A robot's glue syringe is held by two clamping rings. This part ties the rings together and fixes them to the head's upright plate, so that the needle's height can be set.

Datum: the upper of two M4 threads in the plate's face, the other 25 mm below it.

- In the normal setting the upper ring rests on the part at +15 mm, and the lower ring hangs under it at -61 mm.
- Each ring has two M3 screws, 12 mm to each side, 4 mm in front of the plate.
- The barrel is 25.5 mm across, with its axis 23 mm in front of the plate.
- Setting range: 8 mm down, 4 mm up, without taking the syringe out of line.
- Load: a full syringe, about 0.1 kg, and the tightening of the rings.
- 300 a year; glue is wiped off with solvent.

The barrel's back stands 23 - 12.75 = 10.25 mm from the plate. A bar 8 mm thick leaves 2.25 mm, so screw heads can't stand on its face. They run in stepped slots: 8 mm wide and 4.5 deep for the head, 4.5 mm wide through the rest. That leaves 3.5 mm under the head.

The slots allow 12 mm of travel and sit 2 mm above the screws in the normal setting, which gives 8 mm down and 4 up. Two slots in line guide the bar, but they are 0.5 mm wider than the screws, which stand 25 mm apart. Left to itself the bar can lean by 0.5 / 25 = 0.02, or 1.1°, which is 1.7 mm at the needle's tip, 86 mm below the middle of the screws. So it is pushed to one side, against both screws, while it is moved and tightened; that keeps it upright.

The barrel stands 2.25 + 0.5 = 2.75 mm in front of the screw heads, which leaves no room for a key. To set the height, lift the syringe out, shift the bar by as much as the needle must move, tighten it and put the syringe back. The barrel's cone seats in the lower ring, so it returns to the same height on the bar.

The bar is 36 x 76 mm. The rings' M3 threads enter its ends, 8 mm deep, with 2.5 mm of metal in front and behind. They lie beside the slots, not over them.

It is milled from 6061-T6 and left bare, so the solvent has no paint to attack.

The part in build123d (millimetres):

```python
"""Syringe bar: x to the right, y up, z forward, so BACK is up and FRONT is down here. The brief's datum, the upper M4 thread's mouth, is at (-83, -150, 101)."""

from build123d import *

BACK = (0, 1, 0)
FRONT = (0, -1, 0)
UNDER = (Align.CENTER, Align.CENTER, Align.MAX)
PITCH = {3: 0.5, 4: 0.7, 5: 0.8, 6: 1, 8: 1.25, 10: 1.5}  # ISO metric coarse
CORE = {3: 2.5, 4: 3.3, 5: 4.2, 6: 5, 8: 6.8, 10: 8.5}
CLEAR = {3: 3.4, 4: 4.5, 5: 5.5, 6: 6.6, 8: 9}
COUNTERBORE = {3: 6.5, 4: 8, 5: 9.5, 8: 14}


def grid(xs, ys, zs=(0,)):
    return [(x, y, z) for x in xs for y in ys for z in zs]


def pair(half, middle=0):
    return (middle - half, middle + half)


def level(points, x=None, y=None, z=None):
    """The same pattern on another face."""
    return [(p[0] if x is None else x, p[1] if y is None else y, p[2] if z is None else z) for p in points]


LIGHT_BOX_FRONT = 85
FRONT_T = 6
ADAPTER_T = 10
ADAPTER_Z = LIGHT_BOX_FRONT + FRONT_T
SYRINGE_X = -83
BAR_W = 36
BAR_T = 8
BAR_LOW = -211
BAR_TOP = -135
BAR_DOWN, BAR_UP = 8, 4  # how far the bar's slots let the needle be set
BAR_Z = ADAPTER_Z + ADAPTER_T
BAR_HOLES, RING_HOLES = grid([SYRINGE_X], (-150, -175), [BAR_Z + BAR_T]), grid(pair(12, SYRINGE_X), [0], [BAR_Z + BAR_T / 2])


def mouths(points, way):
    return [Plane(p, z_dir=way).location for p in points]


def drilled(points, way, d, depth):
    """Holes that open toward way."""
    with Locations(*mouths(points, way)):
        Cylinder(d / 2, depth, align=UNDER, mode=Mode.SUBTRACT)


def tapped(points, way, m, depth):
    """Blind threads, with the tap drill three pitches deeper."""
    drilled(points, way, CORE[m], depth + 3 * PITCH[m])
    drilled(points, way, m, depth)


def slab(x, y, z, mode=Mode.ADD):
    with Locations((sum(x) / 2, sum(y) / 2, sum(z) / 2)):
        Box(abs(x[1] - x[0]), abs(y[1] - y[0]), abs(z[1] - z[0]), mode=mode)


with BuildPart() as bar:
    slab(pair(BAR_W / 2, SYRINGE_X), (BAR_LOW, BAR_TOP), (BAR_Z, BAR_Z + BAR_T))
    for width, depth in ((COUNTERBORE[4], 4.5), (CLEAR[4], BAR_T)):
        with BuildSketch(Plane.XY.offset(BAR_Z + BAR_T)):
            with Locations(*[(x, y + (BAR_DOWN - BAR_UP) / 2) for x, y, _ in BAR_HOLES]):
                SlotCenterToCenter(BAR_DOWN + BAR_UP, width, rotation=90)
        extrude(amount=-depth, mode=Mode.SUBTRACT)
    tapped(level(RING_HOLES, y=BAR_TOP), BACK, 3, 8)
    tapped(level(RING_HOLES, y=BAR_LOW), FRONT, 3, 8)

result = bar.part
```
